- Two of these hold a 12 g toy bird on its perch; left and right are the same piece.
- Datum: the perch's top, on the leg's axis.
- The perch has a round hole of 2.9 mm, 4 mm deep.
- The bird's hip has a bore of the same width, straight above. It ends 24 mm over the perch, and this sets how high the bird sits.
- The legs stand 13.4 mm apart, so the feet must not foul each other.
- The bird does not move, but it is shaken in the parcel and poked by fingers.
- It should look like a bird's leg: thin, with a clawed foot.
- 120,000 a year. Perch and bird are ABS.

A straight round leg suits two round holes in line. It is moulded in ABS, so that it bonds to body and perch.

Both ends are 2.8 mm pegs with chamfered tips: 4 mm down into the perch, and the top 8 mm for the hip. The upper one meets the bore's end at 24 mm, so the bird's height doesn't depend on the glue.

Between them the shank grows from 2.9 mm to about 3.5 mm at the sole. Bending is worst near the foot when the bird is pushed, and the taper also frees the shank from its mould. Because of the toes the mould must open along the leg, and straight pegs would drag in it over 8 mm and 4 mm. So each peg tapers by half a degree: from 2.8 mm at its root to 2.66 mm at the upper tip and 2.73 mm at the lower. It is still a thin leg, and a dropped parcel is its hardest test.

Three toes of 8.5 mm spread 32 degrees apart toward the front, and one of 5 mm points back. They rest on the perch and stop the leg at its depth. At that length and spread, the feet clear each other at 13.4 mm.

The model, in FreeCAD:

```python
"""Small leg."""

import math
import FreeCAD as App
import Part
from FreeCAD import Vector

BUDGIE_LEG_D = 2.8
BUDGIE_LEG_L = 24
BUDGIE_PEG_L = 4
PEG_DRAFT = 0.5  # the mould opens along the pegs

Z = Vector(0, 0, 1)
SEAM_ANGLE = math.degrees(math.atan2(0.8, 0.6))  # keeps the seams clear of the toes' centre lines


def tan(degrees):
    return math.tan(math.radians(degrees))


def boss(at, root, tip, d, draft):
    """A round post or core pin along z, d across at its tip and wider at its root."""
    length = abs(tip - root)
    r_root, r_tip = d / 2 + length * tan(draft), d / 2
    low, high = (r_root, r_tip) if tip > root else (r_tip, r_root)
    cone = Part.makeCone(low, high, length, Vector(*at, min(root, tip)))
    return cone.rotated(Vector(*at, 0), Z, SEAM_ANGLE)


def peg(at, root, tip, d, draft, size=0.3):
    """A peg along z, d across at its root, with a chamfered tip."""
    shape = boss(at, root, tip, d - 2 * abs(tip - root) * tan(draft), draft)
    return shape.makeChamfer(size, [e for e in shape.Edges if abs(e.CenterOfMass.z - tip) < 1e-4])


def toe(length, width, height, turn):
    """A toe that falls from the ankle to the ground, pointing along -y before it is turned."""
    rings = []
    for rise, reach, fat in ((0, 1, 1), (0.17, 0.92, 0.92), (0.42, 0.68, 0.78), (0.72, 0.35, 0.58), (1, 0.07, 0.25)):
        back = 0.9 * fat
        half = (length * reach + back) / 2
        centre = Vector(0, back - half, height * rise)
        ellipse = Part.Ellipse(centre + Vector(0, half, 0), centre + Vector(-width * fat / 2, 0, 0), centre)
        rings.append(Part.Wire([ellipse.toShape()]))
    return Part.makeLoft(rings, True, False, False, 8).rotated(Vector(0, 0, 0), Z, turn)


leg = boss((0, 0), 0, BUDGIE_LEG_L - 8, BUDGIE_LEG_D + 0.1, 1)
for shape in [toe(8.5, 2.4, 6.5, turn) for turn in (-32, 0, 32)] + [toe(5, 2.2, 5, 180)]:
    leg = leg.fuse(shape).removeSplitter()
for root, tip in ((BUDGIE_LEG_L - 8, BUDGIE_LEG_L), (0, -BUDGIE_PEG_L)):
    leg = leg.fuse(peg((0, 0), root, tip, BUDGIE_LEG_D, PEG_DRAFT)).removeSplitter()

result = leg
Part.show(result)
```
